- Grips the floor under an exoskeleton's footplate, on clinic floors.
- Datum: the sole's point below the ankle; x forward, y toward the other foot.
- Footplate above: flat, x −68 to 230, 126 mm wide at the ball, with a strip out to y −77 and 13 mm wide ears round the second set of screws below. Openings, x by y: −50 to −26 by ±22; 26 to 78 by −30 to 42; 88 to 128 by −2 to 50; 188 to 218 by ±34.
- Five screw heads under the plate, 9.5 mm across and 2.75 mm high, at y −70, x −30 to 102 in 33 mm steps.
- Five more, 6.6 mm across and 2.9 mm high, at (−61, 0), (20, ±56) and (122, ±64).
- One foot may carry 1,000 N.
- The heads must never touch the floor and must stay reachable.
- 60 a year, half for each foot.

The screw heads set the thickness. The highest stands 2.9 mm below the plate, so a 3 mm tread would leave 0.1 mm before it scraped the floor. At 4 mm there is 1.1 mm left for squeeze and wear.

That holds for a flat foot only. The wearer lands on the heel with the toes up by about 20°, and the rearmost screw, at x −61, sits in the ear that lands first. With a raised head there, in a 7.2 mm hole, the rim of rubber behind it is only 2.9 mm wide. By a rough sum for rubber of 60 Shore A, some 150 N brings that head down to the floor, and one foot may carry 1,000 N. So I ask the footplate's designer for a countersunk screw of 3.5 x 16 mm at this place, sunk flush into the underside of the 4 mm plate in a 90° countersink 8.4 mm across. The countersink goes on opposite faces of the left and right plates. The plate's own rim then keeps the head off the floor: at 20° the head stands about 1 mm higher than the rim. The tread's hole here is 8 mm, to pass the head of 7.3 mm. Until the plate has that countersunk screw, the head there can touch the floor and the tread misses the need, so no foot may be worn before then.

Rubber gives the grip. The tread has the plate's outline, including the strip under the row of screws, so that edge is supported when the wearer pushes off. I leave out the rubber below the plate's openings, where nothing would back it.

The holes are 10.5 mm and 7.2 mm, and 8 mm at the rearmost screw, a little larger than the heads, so a key reaches every screw with the tread bonded on. The piece is flat and has no pattern. It is cut from sheet without a mould, and turned over it fits the other foot.

The part in FreeCAD (millimetres):

```python
"""Tread."""

import math
import FreeCAD as App
import Part
from FreeCAD import Vector

LEG_Y = 202  # from the wearer's middle to the outer face of the bar that carries the foot
CORNER = 3.5
ARM_T = 8
BOX_CORNER = 10
FOOT_Y, FOOT_W, HEEL_X, TOE_X, TOE_R = 130, 126, -60, 230, 58
HEEL_W, HEEL_R, TAPER_X, TAPER_R = 84, 49, 70, 100
TREAD_T = 4
SOLE_WINDOWS = [(-50, -26, -22, 22), (26, 78, -30, 42), (88, 128, -2, 50), (188, 218, -34, 34)]
FLANGE_REAR = -40
FLANGE_FRONT = 110
FLANGE_W = 12
FLANGE_BOLTS = range(-30, 103, 33)
CUP_FRONT = 172
CUP_EAR_D = 13
CUP_SCREWS = [(HEEL_X - 1, 0), *[(x, s * y) for x, y in ((20, 56), (122, FOOT_W / 2 + 1)) for s in (-1, 1)]]  # the second set of screws, which hold the heel cup on the plate


def belt(circles):
    """A face bounded by arcs and their common tangents, counterclockwise.
    circles: (x, y, r), with r negative for a hollow corner and 0 for a sharp one."""
    count = len(circles)
    angles = []
    for k in range(count):
        x0, y0, r0 = circles[k]
        x1, y1, r1 = circles[(k + 1) % count]
        ratio = round((r0 - r1) / math.hypot(x1 - x0, y1 - y0), 12)
        angles.append(math.atan2(y1 - y0, x1 - x0) - math.acos(ratio))

    def at(k, angle):
        x, y, r = circles[k % count]
        return Vector(x + r * math.cos(angle), y + r * math.sin(angle), 0)

    edges = []
    for k in range(count):
        r = circles[k][2]
        first, last = angles[k - 1], angles[k]
        if r:
            if r > 0:
                sweep = (last - first) % (2 * math.pi)
            else:
                sweep = -((first - last) % (2 * math.pi))
            edges.append(Part.Arc(at(k, first), at(k, first + sweep / 2), at(k, last)).toShape())
        start, end = at(k, last), at(k + 1, last)
        if start.distanceToPoint(end) > 1e-6:
            edges.append(Part.LineSegment(start, end).toShape())
    return Part.Face(Part.Wire(edges))


def panel(x0, x1, y0, y1, r):
    return belt([(x0 + r, y0 + r, r), (x1 - r, y0 + r, r), (x1 - r, y1 - r, r), (x0 + r, y1 - r, r)])


def disc(point, d):
    return Part.Face(Part.Wire(Part.makeCircle(d / 2, Vector(*point, 0))))


def ear(x, y, height, tilt):
    """An ear between its two hollow corners, front to rear.
    height: of its middle above the edge it stands on. tilt: of that edge, in radians."""
    rise = CORNER - height
    run = math.sqrt((CUP_EAR_D / 2 + CORNER) ** 2 - rise ** 2)
    front, rear = [
        (x + s * run * math.cos(tilt) - rise * math.sin(tilt), y + s * run * math.sin(tilt) + rise * math.cos(tilt), -CORNER)
        for s in (1, -1)
    ]
    return [front, (x, y, CUP_EAR_D / 2), rear]


FLANGE_MIDDLE = FLANGE_W / 2 - ARM_T
FLANGE_POINTS = [(x, FOOT_Y - LEG_Y - FLANGE_MIDDLE) for x in FLANGE_BOLTS]


def foot_outline(bolt, screw, rear):
    """The plate's outline and openings. bolt, screw, rear: diameters of the holes at the row of five, at the second set and at its rearmost screw.
    The edge of the strip under the row runs on to the ball, to spread the push-off."""
    edge = FLANGE_POINTS[0][1] - FLANGE_W / 2 - 1

    # sole: middles of the heel, taper and toe arcs
    slope = (FOOT_W - HEEL_W) / 2 / (TAPER_X - HEEL_X)
    tilt = math.atan(slope)
    heel_x = HEEL_X + HEEL_R
    heel_y = HEEL_W / 2 + HEEL_R * slope - HEEL_R / math.cos(tilt)
    taper_x = TAPER_X + TAPER_R * math.tan(tilt / 2)
    taper_y = FOOT_W / 2 - TAPER_R
    toe_x, toe_y = TOE_X - TOE_R, FOOT_W / 2 - TOE_R

    # strip: its front edge slants up to the toe arc and meets it in a sharp corner
    strip_rear, strip_front = FLANGE_REAR - 1, FLANGE_FRONT + 10
    slant = math.atan2(-FOOT_W / 2 + 3 - edge, CUP_FRONT + 14 - strip_front)
    dx, dy = toe_x - strip_front, -toe_y - edge
    along = dx * math.cos(slant) + dy * math.sin(slant)
    aside = dy * math.cos(slant) - dx * math.sin(slant)
    reach = along - math.sqrt(TOE_R ** 2 - aside ** 2)
    meeting = (strip_front + reach * math.cos(slant), edge + reach * math.sin(slant), 0)
    hollow_x = strip_rear - CORNER
    hollow_y = -heel_y - math.sqrt((HEEL_R + CORNER) ** 2 - (hollow_x - heel_x) ** 2)

    # rear ear: hollow corners that touch both the ear and the heel arcs
    ear_x, ear_y = CUP_SCREWS[0]
    dx, dy = heel_x - ear_x, heel_y - ear_y
    span = math.hypot(dx, dy)
    near, far = CUP_EAR_D / 2 + CORNER, HEEL_R + CORNER
    along = (near ** 2 - far ** 2 + span ** 2) / (2 * span)
    aside = math.sqrt(near ** 2 - along ** 2)
    neck_x = ear_x + (along * dx - aside * dy) / span
    neck_y = ear_y + (along * dy + aside * dx) / span

    side_x, side_y = CUP_SCREWS[2]
    ball_x, ball_y = CUP_SCREWS[4]
    side_height = (side_y - HEEL_W / 2 - (side_x - HEEL_X) * slope) * math.cos(tilt)

    outline = belt([
        (strip_rear + CORNER, edge + CORNER, CORNER),
        (strip_front - CORNER * math.tan(slant / 2), edge + CORNER, CORNER),
        meeting,
        (toe_x, -toe_y, TOE_R),
        (toe_x, toe_y, TOE_R),
        *ear(ball_x, ball_y, ball_y - FOOT_W / 2, 0),
        (taper_x, taper_y, TAPER_R),
        *ear(side_x, side_y, side_height, tilt),
        (heel_x, heel_y, HEEL_R),
        (neck_x, neck_y, -CORNER),
        (ear_x, ear_y, CUP_EAR_D / 2),
        (neck_x, -neck_y, -CORNER),
        (heel_x, -heel_y, HEEL_R),
        (hollow_x, hollow_y, -CORNER),
    ])

    openings = [disc(point, bolt) for point in FLANGE_POINTS]
    openings += [disc(point, screw) for point in CUP_SCREWS[1:]]
    openings.append(disc(CUP_SCREWS[0], rear))  # passes a countersunk head, which lies flush in the plate
    openings += [panel(*window, BOX_CORNER) for window in SOLE_WINDOWS]
    return outline.cut(openings).Faces[0]


result = foot_outline(10.5, 7.2, 8).extrude(Vector(0, 0, TREAD_T))
Part.show(result)
```
